A capacitive sensor warns when a dispensing robot's adhesive cartridge runs low. It needs a bracket at the cartridge's left side. Datum: the cartridge's axis and the lower fixing thread, in mm.

- Support: the edge of an 8 mm plate, 27 left of the axis. M4 threads in it at heights 0 and 66, 31 behind the axis.
- Cartridge: 32 across.
- Sensor: M8 × 1 barrel with two lock nuts, 13 across; it points at the axis at height 35.5, and its tip must be adjustable to 0.5 from the cartridge.
- The sensor's lead and a 4 mm air tube need tying up below the sensor.
- Nothing may reach further than 50 behind the axis, where the housing moves past.
- Load: 25 g, plus tugs on the lead.
- Adhesive drips; needed 300 times a year.

The sensor's axis lies 31 mm ahead of the fixing screws, and all of it can be reached by one flat plate on the support's edge. So there is no bend: a block 100 × 48.5 × 10 mm, milled from 6061 and anodised black.

The 10 mm thickness serves the sensor. An M8 × 1 thread cut through it guides the barrel over ten turns, so the tip can be screwed to its 0.5 mm gap and then locked by a nut on each side. It also lets the M4 heads sink into 4.5 mm recesses and leaves 5.5 mm under them.

The two screws are 66 mm apart, which holds the bracket against a tug on the lead up, down, forward or back. Against a sideways tug it has only the plate's 8 mm edge to bear on: 50 N at the tie, 42 mm from the plate's rear face, pulls with 50 × 42 / 4 = 525 N at the screws, 4 mm from that face. One M4 screw drawn to 2 N m clamps with about 2.5 kN, so that holds too. A 3.4 mm hole near the lower front corner takes a cable tie for lead and tube, so a pull ends there and not in the sensor's plug. The rear edge ends 36.5 mm behind the axis, clear of the housing.

The part in CadQuery (millimetres):

```python
"""Sensor bracket. The cartridge's axis is at x = y = 0, with Y to the back and Z up; the lower fixing thread is at z = 560."""

import cadquery as cq

CLEARANCE = {3: 3.4, 4: 4.5, 5: 5.5, 6: 6.6, 8: 9.0}
COUNTERBORE = {3: 6.5, 4: 8.0, 5: 10.0, 6: 11.0, 8: 15.0}
Z_FRAME_T, Z_REAR_Y = 10, 519
TOOL_FOOT_W = (14, 91)
TOOL_Y = 375
PLATE_T = 8
TOOL_PLATE_Y = Z_REAR_Y - Z_FRAME_T - TOOL_FOOT_W[1] - PLATE_T - TOOL_Y
HOLDER_Y = TOOL_PLATE_Y - PLATE_T
HOLDER_W = 54
BRACKET_T, BRACKET_Z, BRACKET_FRONT, BRACKET_SCREW_Z, LEVEL_Z = 10, (543, 643), -12, (560, 626), 595.5
TIE_Y = -7
TIE_Z = 551

BRACKET_X = -HOLDER_W / 2 - BRACKET_T
BRACKET_BACK = TOOL_PLATE_Y + 1.5

# Sketched on the outer face, in (z, y)
bracket = (
    cq.Workplane("ZY", origin=(BRACKET_X, 0, 0))
    .moveTo(sum(BRACKET_Z) / 2, (BRACKET_FRONT + BRACKET_BACK) / 2)
    .rect(BRACKET_Z[1] - BRACKET_Z[0], BRACKET_BACK - BRACKET_FRONT)
    .extrude(-BRACKET_T)
    .edges("|X")
    .fillet(3)
    .pushPoints([(z, HOLDER_Y + PLATE_T / 2) for z in BRACKET_SCREW_Z])
    .cboreHole(CLEARANCE[4], COUNTERBORE[4], 4.5)
    .pushPoints([(LEVEL_Z, 0)])
    .hole(8)
    .pushPoints([(TIE_Z, TIE_Y)])
    .hole(CLEARANCE[3])
)

result = bracket
```
